This piece borders the long side of a cutting table and carries seven ball transfers, over which operators slide sheets of up to 600 kg.

Datum: table's centreline, floor, middle of the table's length.
- It stands on an upright steel bar 12 mm thick, from 750 to 762 off the centreline, whose top is at 1090.
- The ball transfers seat at 1140, on a line 775 off the centreline, at 0, ±345, ±690 and ±1145. Each has two M5 screws, 56 apart along the table.
- Cross-tubes 50 wide close the table's ends; their centrelines are 3110 apart.
- Slats end at 747, and bellows begin at 812.

Sparks and hot metal reach it. In the worst case the whole sheet leans on this one side, 5.9 kN. Quantity: 300 a year.

The balls sit 19 mm outside the middle of the bar that carries this piece, so a sheet twists it as well as pressing it down. A closed tube resists that far better than an angle. With all 5.9 kN on it the twist is 112 N m, and square tube of 50 x 50 x 5 sees about 6 MPa.

The height of 50 fills the space between the bar and the ball seats. The same width covers 750 to 800 and leaves 12 mm to the bellows.

The 5 mm wall also serves as the nut: M5 screws get a full diameter of thread, so fourteen tapped holes in the top replace loose nuts inside a closed tube.

It is S235, sawn to 3160 mm, so that it covers the full width of both end tubes and can be welded to them and to the bar.

The model, in CadQuery:

```python
"""Table edge. The origin is the middle of the tube, 775 off the table's centreline and 1115 above the floor; x runs along the table, z up."""

import cadquery as cq


def row(count, pitch, centre=0):
    return [centre + (k - (count - 1) / 2) * pitch for k in range(count)]


WORK_Y = 1930
EDGE_W, EDGE_H, EDGE_WALL, EDGE_R = 50, 50, 5, 6
TABLE_ENDS = row(2, 3110, WORK_Y)
EDGE_LENGTH = TABLE_ENDS[1] - TABLE_ENDS[0] + EDGE_W
SIDE_BALLS = (-1145, -690, -345, 0, 345, 690, 1145)
BALL_SCREWS = row(2, 56)
SCREW_D = 5


def tube(w, h, wall, r, length):
    """A hollow section along x, centred on the origin."""
    bore = (
        cq.Workplane("XY")
        .box(length, w - 2 * wall, h - 2 * wall)
        .edges("|X")
        .fillet(r - wall)
    )
    return (
        cq.Workplane("XY")
        .box(length, w, h)
        .edges("|X")
        .fillet(r)
        .cut(bore)
    )


# the screws go right through the top wall
screw_holes = (
    cq.Workplane("XY", origin=(0, 0, EDGE_H / 2))
    .pushPoints([(x + dx, 0) for x in SIDE_BALLS for dx in BALL_SCREWS])
    .circle(SCREW_D / 2)
    .extrude(-2 * EDGE_WALL)
)

result = tube(EDGE_W, EDGE_H, EDGE_WALL, EDGE_R, EDGE_LENGTH).cut(screw_holes)
```
